- Holds a rotary encoder, on whose shaft a pendulum bar swings, at the front edge of a moving cart.
- Datum: top of the cart plate, middle of its front edge; x along the travel, y back, z up.
- Encoder: 38 mm across, 37 long, lying over the plate with its shaft forward. Axis at x = 0, z = 28; mounting face at y = 3. Pilot 20 mm across and 5 long; three M3 threads, 6 deep, on a 30 mm circle.
- Cart plate: 6 mm thick, with M4 bolts coming up at (±17, 17).
- The bar turns full circles with its rear face at y = -8; keep everything behind y = -6.
- Load: 3 N from the swinging bar; about 55 N along x at z = 28 when the cart hits its end stop.
- One a year, indoors.

An upright face on a flat foot is what stock angle already offers, so for a single piece I saw 50 mm off a 50 x 38 x 3 mm aluminium angle. The upright covers the encoder, whose top is at 47 mm, and the foot runs back under it. The crash load acts in the plane of the upright, its stiff direction.

The 20 mm pilot hole is reamed and sets the axis; a 0.5 mm chamfer at the back leads the encoder in. The three M3 screws are countersunk from the front, so no head stands out towards the bar. Screws 8 mm long put 5 mm into the encoder's 6 mm threads. The foot has two plain 4.5 mm holes. The pilot itself sticks out 2 mm in front, which leaves 6 mm to the bar.

The part in FreeCAD (millimetres):

```python
"""Encoder bracket."""

import math
import FreeCAD as App
import Part
from FreeCAD import Vector

CLEAR = {3: 3.4, 4: 4.5, 5: 5.5}
SINK = {3: 6.72, 4: 8.96}  # ISO 10642 heads
LEAD_IN = 0.5
BRACKET_L, BRACKET_H, BRACKET_FOOT, BRACKET_T, BRACKET_AXIS = 50, 50, 38, 3, 28
BRACKET_BOLTS = [(-17, 17), (17, 17)]
ENCODER_PILOT = 20
ENCODER_PCD = 30
ENCODER_SCREWS = [(ENCODER_PCD / 2 * math.cos(math.radians(a)), ENCODER_PCD / 2 * math.sin(math.radians(a))) for a in (0, 120, 240)]
FRONT = Vector(0, -1, 0)
BACK = Vector(0, 1, 0)


def countersunk(at, way, radius, sink_radius):
    """A 90 degree countersunk hole in a face that looks along way: it goes in against it."""
    hole = Part.makeCylinder(radius, 2 * BRACKET_T, at, -way)
    sink = Part.makeCone(sink_radius, radius, sink_radius - radius, at, -way)
    return hole.fuse(sink)


foot = Part.makeBox(BRACKET_L, BRACKET_FOOT, BRACKET_T, Vector(-BRACKET_L / 2, 0, 0))
wall = Part.makeBox(BRACKET_L, BRACKET_T, BRACKET_H, Vector(-BRACKET_L / 2, 0, 0))
bracket = foot.fuse(wall).removeSplitter()

for x, y in BRACKET_BOLTS:
    bracket = bracket.cut(Part.makeCylinder(CLEAR[4] / 2, 3 * BRACKET_T, Vector(x, y, -BRACKET_T)))

# the encoder's 20 mm pilot
bracket = bracket.cut(countersunk(Vector(0, BRACKET_T, BRACKET_AXIS), BACK, ENCODER_PILOT / 2, ENCODER_PILOT / 2 + LEAD_IN))

for x, z in ENCODER_SCREWS:
    bracket = bracket.cut(countersunk(Vector(x, 0, BRACKET_AXIS + z), FRONT, CLEAR[3] / 2, SINK[3] / 2))

result = bracket.removeSplitter()
Part.show(result)
```
